Inner sheet of a parcel locker's door. It closes the door's hollow and presses on the locker's seal. Measures run from the hinge axis toward the lock, heights from the ground.

- Seal: a foam ring 16 mm wide, from 26 to 430 mm and from 528 to 1,235 mm high, pressing with 3 kPa at 3 mm squeeze. Over the wheel its lower edge climbs from (336, 528) through (233, 612) to 658 mm.
- Two ribs, 8 mm thick, centred at 12 and 408 mm, reach from 675 mm up. Two 4 mm webs join them at 700 and 1,194 mm.
- The upper web has an ear, 22 mm wide, that pokes through at 85 mm.
- A latch body begins 439 mm from the axis and 16 mm inboard of it. The liner's face swings 81.5 mm inboard of the axis.
- Wet hands and parcels touch it.
- 100 a year.

A flat sheet does this job, so I laser cut it from 2 mm 5052 aluminium and glue it to ribs and webs. Bonded there, it also turns the open frame into a box that resists racking. The laser leaves the outline sharp where hands take hold of the open door, so I have it broken by 0.3 mm on both faces before the sheet is glued in.

It starts 8 mm from the hinge axis, in line with the first rib's edge, and ends at 430 mm. Swinging open, that far corner moves on a radius of 438 mm and passes the latch by about 1.7 mm. The other edges follow the seal's outside, so the foam is covered over its full width.

A slot of 25 x 5.2 mm lets the web's ear through, with room for adhesive that seals it.

The foot is the weak place, because it hangs 172 mm below the lower web. The seal presses 164 mm below the web with 48 N per metre. As a plain strip the sheet would yield 1.5 mm, half of the seal's squeeze, so the first door needs a water test along that edge.

The model, in FreeCAD:

```python
"""Rear door liner.

x runs along the vehicle: the hinge axis lies at x = 570, and the lock toward smaller x. y is the height from the ground.
"""

import math
import FreeCAD as App
import Part
from FreeCAD import Vector

WALL = 3
BOND = 0.18
ROOF_Z = 1317
DOORS = {"front": (-480, 60, -510, -255), "rear": (570, 100, 586, 242)}
DOOR_Z0 = 505
DOOR_Z1 = 1266
DOOR_ARCH_Z = 638
SHEET = 2
PROFILE = 30
HINGE_HALF = 8
BATTEN_H = 20
CEILING_T, CEILING_Z = 1.5, ROOF_Z - WALL - BOND - BATTEN_H - PROFILE
PORTAL_Z = CEILING_Z - CEILING_T
LINER_END = 40  # so far from the lock's seam that the liner swings past the latch
STAY_POST = (30, 68)
WEB_T = 4
STAY_Z = PORTAL_Z - STAY_POST[1]
STAY_EAR = (345, 85)
EDGE_BREAK = 0.3  # hands take hold of the outline


def polygon(corners):
    """A face through corners (u, v, radius)."""
    points = [Vector(u, v, 0) for u, v, _ in corners]
    arcs = []
    for i, (_, _, radius) in enumerate(corners):
        p = points[i]
        back = (points[i - 1] - p).normalize()
        ahead = (points[(i + 1) % len(points)] - p).normalize()
        half = back.getAngle(ahead) / 2
        reach = radius / math.tan(half)
        middle = p + (back + ahead).normalize() * (radius / math.sin(half) - radius)
        arcs.append((p + back * reach, middle, p + ahead * reach))
    edges = []
    for i, arc in enumerate(arcs):
        edges.append(Part.LineSegment(arcs[i - 1][2], arc[0]).toShape())
        edges.append(Part.Arc(*arc).toShape())
    return Part.Face(Part.Wire(edges))


def window(u0, u1, v0, v1, r):
    return polygon([(u0, v0, r), (u1, v0, r), (u1, v1, r), (u0, v1, r)])


def door_way(door):
    """From a door's hinge toward its lock, along y."""
    return math.copysign(1, DOORS[door][1] - DOORS[door][0])


def liner_outline(door, start):
    hinge, lock, _, rise = DOORS[door]
    way, top, low = door_way(door), DOOR_Z1 - 31, DOOR_Z0 + 23
    corners = [(hinge + way * start, top), (lock - way * LINER_END, top), (lock - way * LINER_END, low), (rise + way * 8, low), (rise - way * 95, 612), (hinge + way * start, DOOR_ARCH_Z + 20)]
    return polygon([(*c, 20) for c in corners])


door = "rear"

ear = DOORS[door][0] + door_way(door) * STAY_EAR[1]
slot = window(ear - 12.5, ear + 12.5, STAY_Z - 0.6, STAY_Z + WEB_T + 0.6, 1)

sheet = liner_outline(door, start=HINGE_HALF).extrude(Vector(0, 0, SHEET))

# the outline's edges on both faces; the slot stays sharp
rim = [e for e in sheet.Edges if abs(e.CenterOfMass.z - SHEET / 2) > SHEET / 4]
liner = sheet.makeChamfer(EDGE_BREAK, rim)
liner = liner.cut(slot.extrude(Vector(0, 0, SHEET)))

result = liner
Part.show(result)
```
